Between its ducts, the hull of a small flying robot narrows to a waist at front and rear, and each waist needs a floor that also ties the left and right shells together. Measured from the robot's centre and the deck's top, the opening in the shells runs from 43.5 to 121.2 mm at deck level and from 61.8 to 107.3 mm at 13.8 mm height. Two duct bores of 129.6 mm, centred 76 mm to each side at 86 mm, must stay clear. The shells offer M2.5 threads 7.6 mm to each side at 82 mm, in bosses whose feet are 13.8 mm up. A 5 mm post rises on the centre line at 48 mm, and the battery ends at 42 mm. At the front, a 1.4 mm sensor lead goes down to the deck 5 mm right of centre at 53.5 mm. Cooling air must get in. Loads are mainly handling and the shells' own weight; 100 pieces are needed a year.

The floor has to follow an arch and two round ducts at once, and 100 a year doesn't pay for a mould, so I print it in PA12. A 0.8 mm skin is enough for handling loads. It runs flat at 13 mm height and slopes down to the deck at both ends, which also stiffens it.

Its sides are cut to the duct bores and leave 22.4 mm at the narrowest place. Two 2.9 mm holes there take the M2.5 screws from below, one into each shell, and so tie the shells together. A 5.6 mm hole clears the post, and the floor stops 1.5 mm short of the battery.

A short tube of 5 mm bore leads the sensor's wire through the slope to the deck. I put it in both pieces, so that one shape serves front and rear, turned round. Five slots, 2 mm wide, let air in through the outer slope.

The model, in FreeCAD:

```python
"""Spine floor. It closes the arch under a waist of the spine and ties the two shells together.
It is drawn in the rear place, with X to the right and Y forward from the robot's centre; the deck's top lies at Z = 107."""

import FreeCAD as App
import Part
from FreeCAD import Vector

ROTOR_X, ROTOR_Y = 76, 86
PROP_D = 127
TIP_GAP = 1.3
BORE_R = PROP_D / 2 + TIP_GAP
WALL = 0.8
DECK_Z, DECK_T = 104, 3
KEEL_Z = DECK_Z + DECK_T
TOP_Z = 152.5
FLOOR_X = 34
BLOCK_Y = 122
SPINE_ARCH = [(120, KEEL_Z), (107, 120), (62, 120), (45, KEEL_Z)]
FLOOR_SCREW = (7.6, 82)
BATTERY = (52, 84, 38.5)
FLOW_LEAD = (5, 53.5)
FLOW_HOLE = 5
STANDOFF_D = 5
STANDOFF_Y = 48
CLEAR = {2: 2.4, 2.5: 2.9, 3: 3.4, 4: 4.5, 5: 5.5}
SIDES = (1, -1)


def rod(d, low, high, at=(0, 0)):
    return Part.makeCylinder(d / 2, high - low, Vector(*at, low))


def rods(d, low, high, spots):
    return [rod(d, low, high, at) for at in spots]


def brick(xs, ys, zs):
    return Part.makeBox(xs[1] - xs[0], ys[1] - ys[0], zs[1] - zs[0], Vector(xs[0], ys[0], zs[0]))


def spine_arch(grow=0):
    """The opening under the rear waist of the spine, grown by a wall."""
    (y0, z0), (y1, z1), (y2, z2), (y3, z3) = SPINE_ARCH
    profile = [(-y0 - 1.5 * grow, z0), (-y1 - 0.4 * grow, z1 + grow), (-y2 + 0.3 * grow, z2 + grow), (-y3 + 1.9 * grow, z3)]
    points = [Vector(-FLOOR_X, y, z) for y, z in profile]
    return Part.Face(Part.makePolygon(points + points[:1])).extrude(Vector(2 * FLOOR_X, 0, 0))


conduit = (-FLOW_LEAD[0], -FLOW_LEAD[1])
rotor = rod(2 * BORE_R, KEEL_Z, TOP_Z, (ROTOR_X, -ROTOR_Y))

floor = spine_arch(WALL)
floor = floor.cut([spine_arch(), rotor, rotor.mirror(Vector(0, 0, 0), Vector(1, 0, 0))])
floor = floor.common(brick((-FLOOR_X + 7, FLOOR_X - 7), (-BLOCK_Y, -BATTERY[1] / 2 - 1), (KEEL_Z, TOP_Z)))
screws = [(side * FLOOR_SCREW[0], -FLOOR_SCREW[1]) for side in SIDES]
floor = floor.cut(rods(CLEAR[2.5], KEEL_Z, TOP_Z, screws) + [rod(STANDOFF_D + 0.6, KEEL_Z, TOP_Z, (0, -STANDOFF_Y))])
# A conduit takes the flow sensor's lead down to the deck
floor = floor.fuse(rod(FLOW_HOLE + 2 * WALL, KEEL_Z, TOP_Z, conduit).common(spine_arch(WALL / 2))).removeSplitter()
floor = floor.cut(rod(FLOW_HOLE, KEEL_Z, TOP_Z, conduit))
floor = floor.cut([brick((x - 1, x + 1), (-117, -109.5), (KEEL_Z, TOP_Z)) for x in range(-8, 9, 4)])  # Air inlets

result = floor.removeSplitter()
Part.show(result)
```
